- Closes the rear of a servo motor over its position sensor. Datum: the joint face, with the motor in front of it; angles anticlockwise from the right, seen from behind.
- Fits a bore of 86 mm, 6 mm deep, and seals there with an O-ring 83 x 1.5.
- Four M4 x 14 cap screws: one at radius 46.4 mm and 74.5°, three at radius 47.5 mm and 151°, 241° and 331°. The threads in front of the face are 9 mm deep. The motor's end is 95 mm round there, with a lug at each screw.
- The sensor's guard stands 11.8 mm behind the face: 51 mm across at its foot, 28 mm at its top.
- Nothing further back than 25 mm.
- IP64. It comes off for service, against the grip of its seal.
- 20,000 a year.

Only the middle has to clear something tall, so the cover is a flat rim 6.5 mm high with a dome 62 mm across. The dome ends 15 mm behind the face, and its inside leaves 0.7 mm over the guard. It is die cast in A380; only the pilot, its groove, the joint face and the screw holes need machining.

The pilot is 85.84 mm across, loose enough to enter by hand. Its groove leaves 1.2 mm for the 1.5 mm cord, a squeeze of 20%. About 3 mm of wall remains under the groove.

With a 6.5 mm rim the screws enter the threads by 7.5 mm, 1.5 mm short of their end. The squeezed ring holds the cover even with the screws out, so two notches in the joint edge, 8 mm wide and 2 mm deep, take a blade on opposite sides.

CAD program (CadQuery, mm):

```python
"""Rear cover. z runs rearward from the motor's mounting face, so the joint face lies at z = 147."""

import math
import cadquery as cq

COVER_AT = 147
MOTOR_L = 162  # the cover's dome
SIDE = 96
AXIS_H = SIDE / 2
FLUTE_FLOOR = 30.5
EDGE_R = 2.5
STOCK = 0.5  # on cast faces that are machined
LEAD_IN = 0.5
FLOOR_R, BLEND_R = 0.5, 2
SCREW_PCD = 95
TIE_ANGLE = 29
FLANGE_SCREW_ANGLE = 90 - TIE_ANGLE
CLEAR = {2.5: 2.9, 3: 3.4, 4: 4.5, 5: 5.5}  # clearance holes
COVER_BORE_D = 86
PILOT_L = 5
COVER_PLAY = 0.16
GROOVE_W, GROOVE_DEPTH = 2, 1.2
ROUND_D = 95.4
LUG_EDGE = 10  # each flat of the body runs on as a lug, from its flute to so far past its middle
GROOVE_R, GROOVE_AT, GROOVE_SUNK = 4, -9, 1.8  # along the lugs of both sides
COVER_RIM = 6.5
COVER_WALL = 3
COVER_INSET = 0.3
DOME_D = 62
PRY_W, PRY_DEPTH, PRY_FROM, PRY_ANGLES = 8, 2, 44.4, (135, 315)  # notches for a blade


def polar(radius, angle):
    return (radius * math.cos(math.radians(angle)), radius * math.sin(math.radians(angle)))


def circle_of(pcd, count, start=0):
    return [polar(pcd / 2, start + 360 * k / count) for k in range(count)]


def lean(length, angle):
    return abs(length) * math.tan(math.radians(angle))


FLANGE_SCREWS = circle_of(SCREW_PCD, 4, FLANGE_SCREW_ANGLE)
COVER_SCREWS = [polar(46.4, 74.5), *FLANGE_SCREWS[1:]]  # the upper one stands clear of a cored hole in the motor's housing
COVER_TIP = COVER_AT - PILOT_L


def outline(points):
    """A polygon; a third number rounds that corner."""
    corners = [p[:2] for p in points]
    sketch = cq.Sketch().polygon([*corners, corners[0]])
    for x, y, radius in (p for p in points if len(p) > 2):
        sketch = sketch.vertices(cq.selectors.NearestToPointSelector((x, y, 0))).fillet(radius).reset()
    return sketch


def turned(*points):
    """A round feature from half its section, as (radius, z)."""
    return cq.Workplane("XZ").placeSketch(outline(points)).revolve(360, (0, 0, 0), (0, 1, 0))


def pin(d, start, end, angle=2):
    """A drafted boss or core pin, d across at its start."""
    return turned((0, start), (d / 2, start), (d / 2 - lean(end - start, angle), end), (0, end))


def rear_body(inset, start, end, angle):
    """The round end of the motor, with a lug for each of the cover's screws, narrowing by its draft."""
    half = AXIS_H - inset
    lug = (
        cq.Workplane("XY", origin=(0, 0, start))
        .placeSketch(outline([(30, -FLUTE_FLOOR + inset), (half, -FLUTE_FLOOR + inset, EDGE_R), (half, LUG_EDGE - 1, 2), (half - 4, LUG_EDGE + 3)]))
        .extrude(end - start, taper=angle)
    )
    groove = pin(2 * GROOVE_R, start, end, -angle).translate((half + GROOVE_R - GROOVE_SUNK, GROOVE_AT, 0))

    body = pin(ROUND_D - 2 * inset, start, end, angle)
    for turn in (0, 90, 180, 270):
        body = body.union(lug.rotate((0, 0, 0), (0, 0, 1), turn))
    body = body.union(pin(2 * (4 - inset), start, end, angle).translate((*COVER_SCREWS[0], 0)))
    for turn in (0, 180):
        body = body.cut(groove.rotate((0, 0, 0), (0, 0, 1), turn))
    return body


def pilot_section(bore, play, root, way):
    """Outside of a pilot with its O-ring groove, from its root to its tip."""
    r = (bore - play) / 2
    floor, first = bore / 2 - GROOVE_DEPTH, (PILOT_L - GROOVE_W) / 2 - 0.2
    steps = [(r, 0), (r, first), (floor, first), (floor, first + GROOVE_W), (r, first + GROOVE_W), (r, PILOT_L - LEAD_IN), (r - LEAD_IN, PILOT_L)]
    return [(radius, root + way * z) for radius, z in steps]


def pry_notches():
    notch = (
        cq.Workplane("XY", origin=(PRY_FROM + 4, 0, COVER_AT - STOCK))
        .placeSketch(cq.Sketch().rect(8, PRY_W).vertices().fillet(1.5).reset())
        .extrude(PRY_DEPTH + STOCK, taper=5)
        .faces(">Z")
        .edges()
        .fillet(FLOOR_R)
    )
    return [notch.rotate((0, 0, 0), (0, 0, 1), a) for a in PRY_ANGLES]


def cast_rear_cover():
    rim, tip, dome = COVER_AT + COVER_RIM, COVER_TIP - STOCK, DOME_D / 2
    inner = COVER_BORE_D / 2 - 4
    part = (
        rear_body(COVER_INSET, COVER_AT - STOCK, rim, 1.5)
        .union(turned((0, rim - 1), (dome + 3, rim - 1), (dome + 3, rim), (dome, rim, BLEND_R), (dome - 0.6, MOTOR_L, 3), (0, MOTOR_L)))
        .union(pin(COVER_BORE_D + 2 * STOCK + 0.3, COVER_AT - STOCK, tip))
        .cut(turned((0, tip), (inner, tip), (inner - 0.5, rim - COVER_WALL, 1.5), (dome - COVER_WALL, rim - COVER_WALL, 1.5), (dome - COVER_WALL - 0.5, MOTOR_L - 2.5, 1.5), (0, MOTOR_L - 2.5)))
    )
    for notch in pry_notches():
        part = part.cut(notch)
    return part


screw_holes = cq.Workplane("XY", origin=(0, 0, COVER_AT)).pushPoints(COVER_SCREWS).circle(CLEAR[4] / 2).extrude(COVER_RIM)

result = (
    cast_rear_cover()
    .cut(turned((0, 135), (60, 135), (60, COVER_AT), *pilot_section(COVER_BORE_D, COVER_PLAY, COVER_AT, -1), (0, COVER_TIP)))
    .cut(screw_holes)
)
```
